The forearm of a therapy robot is a hollow aluminium link, 50 wide and 30 deep, open underneath. Design the piece that closes it.

- The opening has a ledge all round: 318 long, 44 wide, 3 deep, with 14 mm corner radii. The hollow inside is 37 wide.
- The link's walls can be thickened locally, 15 mm either side of its axis.
- Closed, the link must act as a box in torsion: 18 N m from a resting arm, 83 N m when a patient leans hard. Take the box's mean section as 43.5 x 27 mm.
- A sensor lead runs inside, so the piece has to come off on site and go back many times.
- Nothing may stand proud underneath, where sleeves pass.
- 60 a year, wiped with disinfectant.

An open channel twists easily, so this plate is structure as well as lid. In a closed box the shear along each edge is torque over twice the enclosed area: 83,000 / (2 x 43.5 x 27) = 35 N/mm.

I fix it with seven pairs of M4 countersunk screws at 43 mm pitch. Each then takes 35 x 43 = 1.5 kN in a hard lean, about 170 MPa on its stress area of 8.8 mm², and only some 330 N with a resting arm. The cones seat the plate the same way each time and keep the heads flush. Gluing would be stiffer, but the lead would be shut in.

The plate is 3 mm 5052, laser-cut to 317.4 x 43.4, which leaves 0.3 mm all round on the ledge and fills its depth. The holes are drilled and countersunk to 9 mm in a jig.

The part in CadQuery (millimetres):

```python
"""Forearm cover. x runs along the link's axis from its elbow pivot, 179 mm before the opening; z = 0 is the link's underside, where the screw heads lie."""

import math
import cadquery as cq

CRANK = 152
FOREARM = 540
LEDGE_W = 44
LINK_COVER_T = 3
LINK_SCREW_Y = 15
LINK_SCREW_PITCH = 45
LINK_SCREW_IN = 27
LINK_SINK_D = 9
METRIC = {3: (0.5, 3.4, 5.5, 5.7, 2.5), 4: (0.7, 4.5, 7, 7.6, 3), 5: (0.8, 5.5, 8.5, 9.5, 4), 6: (1, 6.6, 10, 10.5, 5), 8: (1.25, 9, 13, 14, 6), 10: (1.5, 11, 16, 17.5, 8), 12: (1.75, 13.5, 18, 21, 10)}
CLEAR = {d: row[1] for d, row in METRIC.items()}

FOREARM_RUN = [(CRANK + 30, 0), (FOREARM - 46, 0)]

start, end = FOREARM_RUN[0][0], FOREARM_RUN[1][0]
length = end - start + 2 * 2.7
width = LEDGE_W - 0.6

# Evenly spaced stations along the run; each has a cover screw to either side.
span = end - start - 2 * LINK_SCREW_IN
count = math.ceil(span / LINK_SCREW_PITCH)

cover = (
    cq.Workplane("XY", origin=((start + end) / 2, 0, 0))
    .rect(length, width)
    .extrude(LINK_COVER_T)
    .edges("|Z")
    .fillet(width / 2 - 8)
    .faces("<Z")
    .workplane()
    .rarray(span / count, 2 * LINK_SCREW_Y, count + 1, 2)
    .cskHole(CLEAR[4], LINK_SINK_D, 90)
)

result = cover
```
